This part lets a long air cylinder rock, and passes its thrust of up to 3,486 N to the machine. Take as datum the point where the tube's axis crosses the level pivot axis. An aluminium tube of 55.56 ± 0.1 mm outside diameter passes through. Four 5/16-24 tie rods arrive from each side on a 46.74 mm square; each pulls 12.6 kN and has a 6.35 mm plain tip, 5 mm long, that must seat 1.35 mm from the mid-plane. Two fixed bearings, bored 25.4 mm with 0.5 mm chamfers, have their inner faces 38.3 mm from the tube's axis and are 25.4 mm deep. Production is 300 a year, for dry indoor use.

Eight threads and two bearing pins have to share one piece, so I mill it from a C45 block. The pins are turned between centres, then ground, and the whole is blackened.

- The body is 76.2 mm square and 38.1 mm thick. Its shoulders stand 0.2 mm from the bearings.
- The pins are 25.35 mm in diameter and 25.4 mm long. Half the thrust at 12.9 mm from the shoulder bends each by 1,743 × 12.9/1,599 = 14 MPa. Their 0.5 mm root radius fits the bearings' chamfers.
- The 55.81 mm bore clears the largest tube. It leaves only 1.17 mm of steel beside the threads, so it is finished after tapping.
- The rod holes are blind, 17.7 mm deep with flat floors, and tapped for 16 mm. The tips seat before the rod threads reach the end of the tapping, which fixes every rod's depth.

The part in build123d (millimetres):

```python
"""Trunnion. The tube runs along Z and the pins along X."""

from math import radians, tan
from build123d import *

IN = 25.4
BORE = 2 * IN
EDGE = 0.5
LEAD_IN = 0.3
TUBE_WALL = 3 / 32 * IN  # leaves the trunnion 1.2 of steel between its bore and the tie rods' threads
TUBE_OD = BORE + 2 * TUBE_WALL
TIE_SQUARE = 1.84 * IN
TIE_D = 5 / 16 * IN
TIE_TAP_DRILL = 6.9
TIE_TAP_DEPTH = 16  # from each face of the trunnion
TIE_ENGAGED = 0.5 * IN
DOG_L = 5
TIE_SEAT_DEPTH = TIE_ENGAGED + DOG_L
TRUNNION_SQUARE = 3 * IN
TRUNNION_T = 1.5 * IN
TRUNNION_BORE = TUBE_OD + 0.25
PIN_D = 1 * IN
PIN_L = 1 * IN
PIN_FIT = 0.05
PIN_ROOT = EDGE  # cleared by the chamfer of the fixed bearing's bore
PIN_CHAMFER = 0.8
CENTRE_D = 5
CENTRE_ANGLE = 60
TIE_POINTS = [(u * TIE_SQUARE / 2, v * TIE_SQUARE / 2) for u, v in ((-1, 1), (1, 1), (1, -1), (-1, -1))]
CENTRE_DEPTH = CENTRE_D / 2 / tan(radians(CENTRE_ANGLE / 2))


def rims(builder, diameter, *heights):
    """The circular edges of that diameter at those heights."""
    circles = builder.edges().filter_by(GeomType.CIRCLE)
    return [e for e in circles if abs(2 * e.radius - diameter) < 1e-3 and any(abs(e.arc_center.Z - z) < 1e-3 for z in heights)]


face, shoulder = TRUNNION_T / 2, TRUNNION_SQUARE / 2
end, pin = shoulder + PIN_L, (PIN_D - PIN_FIT) / 2
with BuildPart() as trunnion:
    Box(TRUNNION_SQUARE, TRUNNION_SQUARE, TRUNNION_T)
    chamfer(trunnion.faces().filter_by(Axis.Z).edges(), EDGE)
    with BuildSketch():
        with BuildLine():
            RadiusArc((shoulder, pin + PIN_ROOT), (shoulder + PIN_ROOT, pin), -PIN_ROOT)
            Polyline((shoulder + PIN_ROOT, pin), (end - PIN_CHAMFER, pin), (end, pin - PIN_CHAMFER), (end, CENTRE_D / 2),
                     (end - CENTRE_DEPTH, 0), (shoulder, 0), (shoulder, pin + PIN_ROOT))
        make_face()
    mirror(revolve(axis=Axis.X), Plane.YZ)
    Hole(TRUNNION_BORE / 2)
    chamfer(rims(trunnion, TRUNNION_BORE, -face, face), LEAD_IN)
    for side in (-1, 1):
        for d, depth in ((TIE_TAP_DRILL, TIE_SEAT_DEPTH), (TIE_D, TIE_TAP_DEPTH)):
            with BuildSketch(Plane.XY.offset(side * face)):
                with Locations(*TIE_POINTS):
                    Circle(d / 2)
            extrude(amount=-side * depth, mode=Mode.SUBTRACT)

result = trunnion.part
```
